Between a lamp's arm and its dome, this housing carries the dome and encloses the lamp holder. Taking the back plate's shoulder as 0 on a level axis, the plate has a 42.4 mm spigot, 4 mm long, and a 45 mm rim to be flush with; the dome is a half ball of 76 mm outer radius and 0.8 mm wall, centred 121 mm out and 33 mm below the axis, with a 45.25 mm side opening. The holder is 32 mm across and must go in 5 mm above the axis, then drop so that its dimmer's 8 mm knob stem can enter from below at 33 mm. Up to 50 N presses on the dome's centre; 3,000 a year, brass finish.

Steel tube, 45 mm across with a 1.2 mm wall, matches the plate's rim and the dome's opening and can be brazed to both. Its 42.6 mm bore fits the spigot with 0.1 mm all round for the braze. It also lets the 32 mm holder lift 5.3 mm, enough for the 5 it needs.

The back is sawn square. The front is one straight saw cut at 28 degrees, crossing the axis at 61.5 mm. That follows the dome's slope well enough for the tube to stand 3 to 4 mm inside it all round, so no curved profile has to be cut.

A 9.5 mm hole in the underside, 33 mm from the back, clears the knob's stem by 0.75 mm. The load is light: 50 x 121 N mm at the back gives about 3.5 MPa. The tube is deburred before brazing and plated with the head.

The model, in CadQuery:

```python
"""Socket cup. Z runs along the level axis from the back plate's shoulder (0) toward the dome; +X points down."""

import cadquery as cq

ARM_REACH = 106  # to the back plate's rear face; like KNOB_X and CUP_X, measured from the axis of the lamp's column
CUP_D = 45
CUP_T = 1.2
CUP_L = 61.5  # on the tube's axis; it stands 3 into the dome for the braze
CUP_MITRE = 28
PLATE_RIM = 2  # the tube seats on it, and the seam is polished flush
KNOB_X = 141
KNOB_HOLE = 9.5  # in the cup
CUP_X = ARM_REACH + PLATE_RIM

tube = cq.Workplane("XY").circle(CUP_D / 2).circle(CUP_D / 2 - CUP_T).extrude(CUP_L + CUP_D)
mitre = (
    cq.Workplane("XY", origin=(0, 0, CUP_L))
    .transformed(rotate=(0, CUP_MITRE, 0))
    .rect(4 * CUP_D, 4 * CUP_D)
    .extrude(2 * CUP_D)
)
knob_hole = (
    cq.Workplane("YZ", origin=(0, 0, KNOB_X - CUP_X))
    .circle(KNOB_HOLE / 2)
    .extrude(CUP_D)
)

result = tube.cut(mitre).cut(knob_hole)
```
